The thumb presses this button, with up to 20 N, to raise a kettle's spout cap, and it must also latch the cap 40° open. Positions are from the cap's hinge, measured back and up along the handle's post. The post has a roof 47.2 mm up, its underside rising 9.4° forward, with a slot 15.3 mm wide from 6.8 to 15.6 mm back; below are a 15.6 mm wide channel and two blind grooves, 3.1 mm wide and 19.6 mm across their ends, centred 12.4 mm back. The cap is driven by a 6 mm round lobe on a 9 mm arc, 3.9 mm up when shut, 2.2 mm down when latched and 4.1 mm down at the stop, and a spring of 6.6 mm bore pushes up from below with 7.5 to 13 N. It works in steam; 60,000 a year.

Drive, guide and latch can share one moulding, with no separate catch. I choose phenolic, which stays stiff in steam, compression-moulded and parted on the middle plane. Fork and latch step then lie along the pull and need no side cores.

The rod is 15 by 6 mm and stands 61 mm above its trunnions, so it is still proud of the roof when latched. The trunnions, 2.8 mm thick and 19 mm overall, run in the blind grooves. A fork with a 6.3 mm gap holds the lobe and lets it slide along its arc.

A 2.5 mm step faces forward, 54 mm above the trunnions. Once it is below the roof, rocking the button by 2.6° moves it 2.45 mm forward, under the slot's edge. Its face is hooked by 12°, the roof's 9.4° plus the 2.6° of rock, so the spring's push tightens the hold.

A tapered spigot, 6 mm at its root, centres the spring. It stands 1 mm ahead of the trunnions but behind the step, so the spring tips the button into its latch.

CAD program (CadQuery, mm):

```python
"""Button, drawn from the middle of its trunnions, not from the cap's hinge: X is forward, Z up the rod."""

import math

import cadquery as cq

LOBE_R = 3
PLAY = 0.3
ROD_W = 15
ROD_T = 6
ROD_R = 2.6
ROD_TOP = 61
ROD_DRAFT = 0.6
STEP, STEP_Z, STEP_L = 2.5, 54, 20  # the latch step, which catches under the roof of the post
HOOK = 12  # degrees by which the step is undercut
TRUNNION_D, TRUNNION_L, FORK_BACK, JAW = 2.8, 2, -0.5, 3  # foot
SPIGOT_D, SPIGOT_TIP, SPIGOT_L = 6, 4.4, 8  # it guides the spring
SPRING_AHEAD = 1
FORK_RISE = JAW / 2 + LOBE_R + PLAY / 2  # from the trunnions, which stand on the lower jaw, to the middle of the fork
LATCH = cq.Location((ROD_T / 2, 0, STEP_Z), (0, 1, 0), -HOOK)  # the face of the step, from its root


def button_half(length, low, high, rounded):
    """The far half of a bar that begins at the rod's back, drafted from its middle plane, with the chosen edges rounded."""
    return (
        cq.Workplane("ZX", origin=(-ROD_T / 2, 0, low))
        .rect(high - low, length, centered=False)
        .extrude(ROD_W / 2, taper=ROD_DRAFT)
        .edges()
        .filter(lambda edge: edge.Center().y > 0.1 and rounded(edge.Center().z))
        .fillet(ROD_R)
    )


reach, foot = ROD_T + STEP, -JAW / 2

# latch step
above_step = (
    cq.Workplane(cq.Plane(LATCH * cq.Location((0, 0, 0), (1, 0, 0), -ROD_DRAFT)))
    .rect(2 * ROD_W, 2 * ROD_W)
    .extrude(ROD_W)
)
latch_step = button_half(
    reach, STEP_Z - STEP_L, ROD_TOP, lambda z: STEP_Z - STEP_L + 1 < z < ROD_TOP - 1
).cut(above_step)

# fork round the cap's lobe
fork = button_half(reach, foot, 2 * FORK_RISE - foot, lambda z: abs(z - FORK_RISE) < 1)
flare = 2 * ROD_W * math.tan(math.radians(ROD_DRAFT))
fork_gap = (
    cq.Workplane("ZX", origin=(FORK_BACK + reach / 2, 0, FORK_RISE))
    .rect(2 * LOBE_R + PLAY, reach)
    .workplane(offset=ROD_W)
    .rect(2 * LOBE_R + PLAY + flare, reach + flare)
    .loft(ruled=True)
)

rod = button_half(ROD_T, foot, ROD_TOP, lambda z: z > 0)

trunnions = cq.Workplane("XZ").circle(TRUNNION_D / 2).extrude(ROD_W / 2 + TRUNNION_L, both=True)
spigot = cq.Workplane(
    obj=cq.Solid.makeCone(
        SPIGOT_D / 2,
        SPIGOT_TIP / 2,
        SPIGOT_L,
        pnt=cq.Vector(SPRING_AHEAD, 0, foot + 0.1),
        dir=cq.Vector(0, 0, -1),
    )
)

result = (
    latch_step.union(fork)
    .union(rod)
    .cut(fork_gap)
    .mirror("XZ", union=True)
    .union(trunnions)
    .union(spigot)
)
```
